Behind the rotating turret of a small robot arm is a hand opening for wiring. Design the cover that closes it and finishes the turret's rounded shape.

Requirements, from the middle of the flat rear face (y across, z up):
- The opening is 64 mm wide and runs from z = −55 to +63.
- The face's outer edge is 106 wide and 143 high at its middle. The housing's skin arrives there with a radius of 24 in side view and 10 along the side edges; carry both on. The housing is cast, and its side view shrinks with 1.5° of draft from the middle to either side; carry that on too.
- M3 threads are at (±38, ±53).
- A 1.5 mm foam gasket on the face must end up 1 mm thick.
- Reach no more than 15 mm behind the face.
- No screw head may stand out, since people and cables brush past.
- Indoor workshop, dust and splashes, 0 to 45 °C.
- 150 a year.

At 150 a year a mould for this one shape would not pay, so it is printed in PA12 powder, which needs no tool and is tough enough for knocks.

The cover is a shell with 3 mm walls that continues the turret's curves and ends 11.5 mm behind the face. Its rim stands 1 mm off the housing, the height of the squeezed gasket. Four pads, 5.9 mm across, bridge that gap at the screws and stop the rim from crushing the foam.

Each screw passes a solid boss 10 mm across. Its head seats 4 mm from the housing's face in a 6.5 mm well. An M3 cap head is 3 mm high, so it ends about 3 mm below the outer surface, which slopes away there. The clamping force goes straight down through boss and pad, and the thin shell isn't bent by it.

The part in OpenSCAD (millimetres):

```openscad
// Turret cover, where it sits on the robot: the middle of the housing's rear face is at x = -70.5, y = 0, z = 293, and the cover reaches from there toward -x.

$fn = 96;
eps = 0.01;

DRAFT = 1.5;
GASKET_GAP = 1;
CLEAR = 3.4;     // M3
CAP_HEAD = 5.5;  // ISO 4762, M3: across

TURRET_BOTTOM = 219;
TURRET_HALF = 53;
TURRET_EDGE = 10;
TURRET_REAR_FACE = -70.5;
TURRET_CORNER = 24;
// The housing's two rear corner circles: x, z
TURRET_SIDE = [
    [-82 + TURRET_CORNER, TURRET_BOTTOM - 1 + TURRET_CORNER],
    [-82 + TURRET_CORNER, 368 - TURRET_CORNER]
];
TURRET_COVER_SCREWS = [for (s = [1, -1], z = [240, 346]) [s * 38, z]];

// End cover
wall = 3;
head_seat = 4;
boss = 5;

rim = GASKET_GAP - TURRET_REAR_FACE;

function lean(height, angle = DRAFT) = height * tan(angle);

// Half the section of a corner: drafted both ways from y = 0, with rounded ends.
module corner_profile(r, half, edge) {
    hull() {
        polygon([[0, -half], [r, 0], [0, half]]);
        for (s = [1, -1])
            translate([r - lean(half - edge) - edge / cos(DRAFT), s * (half - edge)])
                circle(edge);
    }
}

// The rear of a body across Y: drafted both ways from y = 0, as the cast housing is, with rounded edges.
module slab(half, edge, grow = 0) {
    hull()
        for (c = TURRET_SIDE)
            translate([c[0], 0, c[1]])
                rotate([90, 0, 0])
                    rotate_extrude()
                        corner_profile(TURRET_CORNER + grow, half, edge);
}

// Discs at the cover screws, reaching toward -x from x = -x0 to x = -x1.
module discs(across, x0, x1) {
    for (p = TURRET_COVER_SCREWS)
        translate([-x0, p[0], p[1]])
            rotate([0, -90, 0])
                cylinder(d = across, h = x1 - x0);
}

module room() {
    difference() {
        slab(TURRET_HALF - wall, TURRET_EDGE - wall, -wall);
        discs(2 * boss, 0, 100);
    }
}

difference() {
    union() {
        difference() {
            slab(TURRET_HALF, TURRET_EDGE);
            translate([-rim, -100, 150])
                cube([100, 200, 300]);
            room();
        }
        discs(CLEAR + 2.5, -TURRET_REAR_FACE, rim + eps);
    }
    discs(CLEAR, 0, 100);
    discs(CAP_HEAD + 1, head_seat - TURRET_REAR_FACE, 100);
}
```
